The electrical gear of a floor-standing servo press sits on a removable plate inside the stand. Two uprights hold that plate, one near each side edge. Please design the upright.

Heights count from the top of the stand's floor sheet. A 60 mm square steel tube crosses the stand with its underside at 404.9 mm. That underside is flat as far as the plane of the plate's back; beyond it the tube's corner curves away.

The plate is 4.8 mm thick. It has 6.6 mm holes for M6 x 12 screws at 49.8 and 369.8 mm, 12 mm in from its side edge. Fitters work from the door side only.

Plate and gear weigh about 13 kg, half on each upright, and the weight acts at most 50 mm from the plate's back. The cabinet is dry and indoors. We need 300 a year.

The upright must carry 6.5 kg and offer two M6 threads to a fitter who works from one side only. A piece of 30 x 12 mm S235 flat bar does this with a saw cut and two tapped holes.

It is 404.9 mm long, so it fills the height between floor and tube and is welded at both ends. Its front face lies in the plane of the plate's back. All 12 mm of its thickness then meet the flat of the tube, not the rounded corner.

The threads go through the bar at 49.8 and 369.8 mm, on its centreline. A screw reaches 12 - 4.8 = 7.2 mm into the bar, which is 1.2 diameters, and its end stays inside.

64 N x 50 mm = 3,200 N mm, and the section at a thread is (30 - 6) x 12² / 6 = 576 mm³, which gives 5.6 MPa. The bar is coated together with the stand.

CAD program (CadQuery, mm):

```python
"""Plate post."""

import cadquery as cq

SIDES = (-1, 1)
stand_top = 618
caster_h = 115
foot_t = 25.4
stand_bottom = caster_h + foot_t
top_t = 7.94
floor_t = 4.76
tube = 60
floor_top, under_top = stand_bottom + floor_t, stand_top - top_t
under_rail = under_top - tube
door_z = 355
post_w = 30
post_t = 12
gear_screw_z = 160

post_threads = [(s * gear_screw_z, 0) for s in SIDES]

result = (
    cq.Workplane("XY")
    .box(post_w, post_t, under_rail - floor_top, centered=(True, True, False))
    .copyWorkplane(cq.Workplane("ZX", origin=(0, post_t / 2, door_z - floor_top)))
    .pushPoints(post_threads)
    .hole(6, post_t)
)
```
